A cover is wanted for the small electronics case of a drone's landing gear, 500 a year. The case is 66 × 36 mm outside with 1.6 mm walls. From its centre, two screw bosses of 5.6 mm diameter stand at ±34.6 mm on the long axis, for 2.2 mm thread-forming screws with heads 1.8 mm high. Leads enter through notches 3 mm deep in the top edge of one long wall, all within 22 mm of the middle, and drips must be kept off them. A metal tray hangs 4.5 mm above the case's rim. The aircraft stands on wet grass and in the sun.

Keeping drips off the notches calls for an eave, so the lid measures 76.8 × 40 mm and overhangs both long walls by 2 mm. At the ends it covers the screw bosses with 1 mm to spare.

It is 1.6 mm thick. With the screw heads that makes 3.4 mm, which leaves 1.1 mm under the tray.

Two lips, 2 mm deep and 32.2 mm long, drop between the long walls with 0.3 mm of play on each side and locate the lid while the screws go in. They stand 28 mm from the middle, clear of the leads. The screws pass 2.5 mm holes.

At 500 a year a print in PETG avoids a mould for a part with no fine detail, and PETG takes damp well. It prints upside down: the flat top lies on the bed and the lips rise from it, so no supports are needed.

CAD program (FreeCAD, mm):

```python
"""Controller lid. Overhangs the case all round; a lip at each end locates it between the walls."""

import FreeCAD as App
import Part
from FreeCAD import Vector

CLEAR = {2.2: 2.5, 2.5: 2.9, 2.9: 3.2, 3: 3.4}  # clearance hole by screw size
CASE = (66, 36, 29)
CASE_WALL = 1.6
CASE_SCREWS = [(-34.6, 0), (34.6, 0)]
CASE_BOSS_D = 5.6
CASE_EAVE = 2

length = 2 * CASE_SCREWS[1][0] + CASE_BOSS_D + CASE_EAVE
width = CASE[1] + 2 * CASE_EAVE
plate = Part.makeBox(length, width, CASE_WALL, Vector(-length / 2, -width / 2, 0))
corners = [e for e in plate.Edges if abs(e.CenterOfMass.z - CASE_WALL / 2) < 1e-6]
plate = plate.makeFillet(4, corners)

lip_width = CASE[1] - 2 * CASE_WALL - 0.6
lips = [
    Part.makeBox(CASE_WALL, lip_width, 2, Vector(x - CASE_WALL / 2, -lip_width / 2, -2))
    for x in (-(CASE[0] - 10) / 2, (CASE[0] - 10) / 2)
]
part = plate.multiFuse(lips).removeSplitter()

for x, y in CASE_SCREWS:
    part = part.cut(Part.makeCylinder(CLEAR[2.2] / 2, CASE_WALL + 2, Vector(x, y, -1)))

result = part
Part.show(result)
```
